When a prosthetic ring or little finger closes, this part makes its tip curl. It joins two 2 mm pins, 29.2 mm apart: one fixed in the knuckle, in a slot 2.8 mm wide, the other in the fingertip, in a slot 3 mm wide. It swings on both. In the same plane turns a gear wheel of 7.6 mm radius. With the finger closed, the straight line between the pins passes 6 mm from the wheel's axis, at a point 10 mm from the knuckle's pin, and the two must not touch. Someone who leans on the open fingertip with 50 N pulls the pins apart with 230 N. The joint is open to dust and sweat. 300 a year.

A straight bar would run into the wheel: its centre line would pass 6 mm from the axis, inside the 7.6 mm rim. So the first 18.5 mm are bowed outward by 4 mm, which leaves about 0.45 mm between the wheel and the bar's inner edge.

The bow costs strength, since the pull now acts 4 mm off the section's middle. With a bar 3.8 mm wide and 2.5 mm thick, 230/9.5 + 230 × 4/6.0 makes about 180 MPa. As the bar is curved, its inner edge bears a tenth more, about 195 MPa. The bow is therefore no deeper than the wheel demands.

A flat outline at 300 a year is laser work, with no tool. Nickel silver resists sweat and runs well on steel pins. The sheet must be hard-rolled, with a yield point of at least 400 MPa, twice what the bow bears: soft sheet can yield below 195 MPa, and the bow would then stretch. The thickness of 2.5 mm leaves 0.3 mm in the narrower slot.

The eyes are 4.4 mm across. Their holes are reamed to 2.05 mm, as a laser-cut hole is too rough to turn on a pin.

CAD program (CadQuery, mm):

```python
"""Short link."""

import math
import cadquery as cq

LINK_T = 2.5
LINK_EYE = 2.2
PIN_D = 2
LINK_HOLE = PIN_D + 0.05

link = 29.2
span, height, width = 18.5, 4, 3.8  # of the bow

half = width / 2
bow_r = (span**2 / 4 + height**2) / (2 * height)
# from the bow's ends to its corners, square to the arc
dx = half * span / 2 / bow_r
dy = half * (bow_r - height) / bow_r
# where the underside of the bow meets the straight part
corner_x = span / 2 + math.sqrt((bow_r + half) ** 2 - (bow_r - height + half) ** 2)

# Bowed round the worm wheel.
body = (
    cq.Workplane("XY")
    .moveTo(-dx, -dy)
    .threePointArc((span / 2, -height - half), (corner_x, -half))
    .lineTo(link, -half)
    .lineTo(link, half)
    .lineTo(span, half)
    .tangentArcPoint((span - dx, dy), relative=False)
    .threePointArc((span / 2, -height + half), (dx, dy))
    .close()
    .extrude(LINK_T)
)
eyes = cq.Workplane("XY").pushPoints([(0, 0), (link, 0)]).circle(LINK_EYE).extrude(LINK_T)

result = (
    body.union(eyes)
    .edges("|Z")
    .edges(cq.selectors.NearestToPointSelector((corner_x, -half, LINK_T / 2)))
    .fillet(2)
    .faces(">Z")
    .workplane(origin=(0, 0, 0))
    .pushPoints([(0, 0), (link, 0)])
    .hole(LINK_HOLE)
)
```
